The body holds a sputtering cathode's magnets and water-cooled backing plate in the lid of a vacuum chamber. It is live at 13.56 MHz, 2 kW. Axis vertical; z = 0 is the backing plate's upper face; mm.

- Backing plate: 203.2 diameter, with six M6 threads on a 180 circle. Vacuum lies outside it and air above it, which pulls it down with 3 kN.
- Magnets: a pack 155.8 across and 24 high, 1.5 clear of the plate. It must not be short-circuited magnetically.
- Two water tubes need 22 holes at (0, ±42).
- An RF strap ends at (-50, 0), z = 36, with an M4 screw.
- Lid: earthed, with a 209.6 hole at z = 27 to 57. Keep 3.2 clear all round.
- Insulating ring: 203.6 inside, 240 outside, top at z = 67, where a 220 x 4 O-ring in its own groove seals against the body. It carries the body, with 4 kN from the air.
- A clamp ring presses down at z = 79 from 216 diameter outward.
- 100 a year.

It has to be vacuum-tight and non-magnetic, so I choose 304; mild steel would steal the magnets' field.

The shape is a cup with a room below its floor. The lower room is 156 mm wide and 25.5 deep, for the pack and its 1.5 mm gap. Above the 10.5 mm floor the cup is open for tubes and strap. Both rooms hold air, so the floor bears no pressure.

The 203.2 mm outside gives the 3.2 mm gap to the lid. The cup's wall is 4.6 mm thick, and 4 kN stretch its 2,870 mm² with only 1.4 MPa. A 240 x 12 mm flange rests on the insulator and fills the height up to the clamp ring.

In the lower face a groove takes a 190 x 3 O-ring. It lies outside the six screw holes, so these stay on the air side and need no seals.

The body is turned from bar in two chuckings. The groove is turned with the lower face, so that its tool marks run along the seal and not across it; the holes are milled.

The model, in OpenSCAD:

```openscad
// Cathode body. The magnets lie dry in the lower room; both rooms are open to the air.

$fn = 192;
eps = 0.01;

CLEAR_M6 = 6.6;
SQUEEZE = 0.76;  // depth of an O-ring's groove, as a share of the cord

// n places on a bolt circle.
function circle_of(n, d, start = 0) =
    [for (k = [0 : n - 1]) d / 2 * [cos(start + 360 * k / n), sin(start + 360 * k / n)]];

PLATE_T = 30;  // thickness of the lid
TARGET_D = 203.2;
INSULATOR_T = 10;
CATHODE_Z = -27;
CATHODE_FLOOR = 36;
CATHODE_FLANGE_D = 240;
CATHODE_FLANGE_T = 12;
MAGNET_H = 16;
YOKE_T = 8;
MAGNET_GAP = 1.5;  // to the backing plate: glue lines, plating and tolerances take 0.8 of it at most
MAGNET_ROOM = MAGNET_GAP + MAGNET_H + YOKE_T;
BACKING_SCREWS = circle_of(6, 180);
BACKING_SEAL = [190, 3];  // air inside, vacuum outside
COOLING_RINGS = [29, 42, 55, 68];
WATER_PORTS = [[0, -COOLING_RINGS[1]], [0, COOLING_RINGS[1]]];
FITTING_HOLE = 22;  // the holes pass the tubes and their release tool
CATHODE_TERMINAL = [-50, 0];

// Through holes from a to b along z.
module bore(d, a, b, at) {
    for (spot = at)
        translate([spot[0], spot[1], a - eps])
            cylinder(d = d, h = b - a + 2 * eps);
}

// The groove in the bottom face for an O-ring, which lies on its inner wall.
module ring_groove(inside, cord) {
    r = (inside + cord) / 2;
    rotate_extrude()
        translate([r - 0.5 * cord, -eps])
            square([1.3 * cord, SQUEEZE * cord + eps]);
}

flange = PLATE_T + INSULATOR_T - CATHODE_Z;
r = TARGET_D / 2;

difference() {
    rotate_extrude()
        polygon([
            [0, MAGNET_ROOM], [78, MAGNET_ROOM], [78, 0], [r, 0], [r, flange],
            [CATHODE_FLANGE_D / 2, flange],
            [CATHODE_FLANGE_D / 2, flange + CATHODE_FLANGE_T],
            [r - 4.6, flange + CATHODE_FLANGE_T],
            [r - 4.6, CATHODE_FLOOR], [0, CATHODE_FLOOR]
        ]);
    ring_groove(BACKING_SEAL[0], BACKING_SEAL[1]);
    bore(CLEAR_M6, 0, CATHODE_FLOOR, BACKING_SCREWS);
    bore(FITTING_HOLE, 0, CATHODE_FLOOR, WATER_PORTS);
    bore(4, MAGNET_ROOM, CATHODE_FLOOR, [CATHODE_TERMINAL]);
}
```
